This part closes the rear of an outdoor steel junction box, hangs it on a wall and keeps rain off its top. Datum: centre of the back's inner face, level with the box's floor; y towards the wall, z up.

The body is 152.4 mm square, with 22 mm flanges on y = 0 to join to. Its top has two 14 mm flat pads at x ±55, y -83.6, z 154.9. The cover is 157.2 mm wide, its front at y -103.2 and its top edge at z 154.5. It slides up from below with its foot tilted out 8°, must lap at least 12 mm, and must come free within 25 mm.

Wall screws go up to 6.35 mm, the upper ones with 16 mm sealing washers. An earth screw, No. 10-32 x 9.5 mm with a 10.5 mm head, enters a clinch nut (6.35 mm hole) and must not reach the wall. Load: 220 N down, 54 mm from the wall. Water must run down behind. Yearly need: 20,000.

Water off the wall arrives at the top rear edge, so I want a bend there and no joint. Back, roof and skirts are one blank of 1.6 mm galvanised sheet, stamped, with the roof folded last.

The skirts are 22 mm deep and lap the cover by 20 mm. The front one stands 3.3 mm ahead of the cover; tilting 8° takes 20 x tan 8° = 2.8 mm. At 166 mm wide, the hood clears the cover by 2.8 mm a side. At the corners the side skirts lap the front and rear ones, with 0.3 mm seams.

Four embosses on a 74 mm square stand 3 mm off the back, which leaves the water its path. Their 17.5 mm flats seat the sealing washers, and 7.1 mm holes pass the screws. Emboss walls slope at 45° so that the sheet draws easily.

The earth boss rises 5.5 mm inwards. Its face is 10.1 mm from the wall, so the 9.5 mm screw ends short.

CAD program (build123d, mm):

```python
"""Hooded back. Back, roof and skirts in one blank. Origin: the back's inner face, level with the floor."""

from build123d import *

T = 1.6  # 16 gauge galvanised sheet
R = T  # inside radius of all bends
RO = R + T
SIDE, DEPTH = 152.4, 101.6
HALF = SIDE / 2
HOOD_W, HOOD_Z, OVERHANG, SKIRT = 166, 156.5, 6.5, 22
ROOF_W, ROOF_D = HOOD_W - 2 * RO, OVERHANG + DEPTH + T - 2 * RO  # the flat between the bends
SEAM = 0.3
SIDE_EAR, END_EAR = RO - SEAM, R - SEAM  # past the roof's flat, the side skirts lap the front and rear ones
BACK_W = SIDE - 2 * RO
MOUNT_PITCH, MOUNT_D = 74, 7.1  # for wall screws up to 1/4 in
MOUNT_TOP, MOUNT_H, BLEND = 17.5, 3, T  # the domed embosses have 45 degree walls between their blends
EARTH_Z, EARTH_TOP, EARTH_H = HALF - MOUNT_PITCH / 2, 13, 5.5
NUT_HOLE = 6.35
STANDING = (Align.CENTER, Align.CENTER, Align.MIN)
HANGING = (Align.CENTER, Align.CENTER, Align.MAX)


def hood_skirt(length, ear):
    """A skirt, facing -y, whose bend widens by an ear at each end to close the corners. Origin: on the bend's axis."""
    with BuildPart() as skirt:
        with BuildSketch(Plane.XZ), Locations((0, R + T / 2)):
            Rectangle(length + 2 * RO, T)
        revolve(axis=Axis.X, revolution_arc=90)
        for angle in range(-15, 106, 30):
            with BuildSketch(Plane.XZ.rotated((angle, 0, 0))), Locations((0, R + T / 2)):
                Rectangle(length + 2 * ear * angle / 90, 2 * T)
        loft(mode=Mode.INTERSECT)
        with Locations((0, -R - T / 2)):
            Box(length + 2 * ear, T, SKIRT - RO, align=HANGING)
    return skirt.part


middle = -R - ROOF_D / 2
with BuildPart() as back:
    with Locations((0, middle, HOOD_Z)):
        Box(ROOF_W, ROOF_D, T, align=HANGING)
    with Locations((0, middle, HOOD_Z - RO)):
        with PolarLocations(ROOF_W / 2, 2):
            add(hood_skirt(ROOF_D, SIDE_EAR), rotation=(0, 0, 90))
        with PolarLocations(ROOF_D / 2, 2, start_angle=90):
            add(hood_skirt(ROOF_W, END_EAR), rotation=(0, 0, 90))
    # The rear skirt runs on down as the back
    with Locations((0, T / 2, RO)):
        Box(BACK_W, T, HOOD_Z - SKIRT - RO, align=STANDING)
    # Four embosses hold the box off the wall
    for y, mode in ((T, Mode.ADD), (0, Mode.SUBTRACT)):
        with Locations(Plane((0, y, HALF), z_dir=(0, 1, 0))), GridLocations(MOUNT_PITCH, MOUNT_PITCH, 2, 2):
            Cone(MOUNT_TOP / 2 + MOUNT_H, MOUNT_TOP / 2, MOUNT_H, align=STANDING, mode=mode)
    # The earth boss rises inward, so that its screw ends short of the wall
    for y, mode in ((0, Mode.ADD), (T, Mode.SUBTRACT)):
        with Locations(Plane((0, y, EARTH_Z), z_dir=(0, -1, 0))):
            Cone(EARTH_TOP / 2 + EARTH_H, EARTH_TOP / 2, EARTH_H, align=STANDING, mode=mode)
    fillet(back.edges().filter_by(lambda edge: edge.is_closed and not edge.is_interior), BLEND)
    with BuildSketch(Plane.XZ):
        with Locations((0, HALF)), GridLocations(MOUNT_PITCH, MOUNT_PITCH, 2, 2):
            Circle(MOUNT_D / 2)
        with Locations((0, EARTH_Z)):
            Circle(NUT_HOLE / 2)
    extrude(amount=EARTH_H + T, both=True, mode=Mode.SUBTRACT)

result = back.part
```
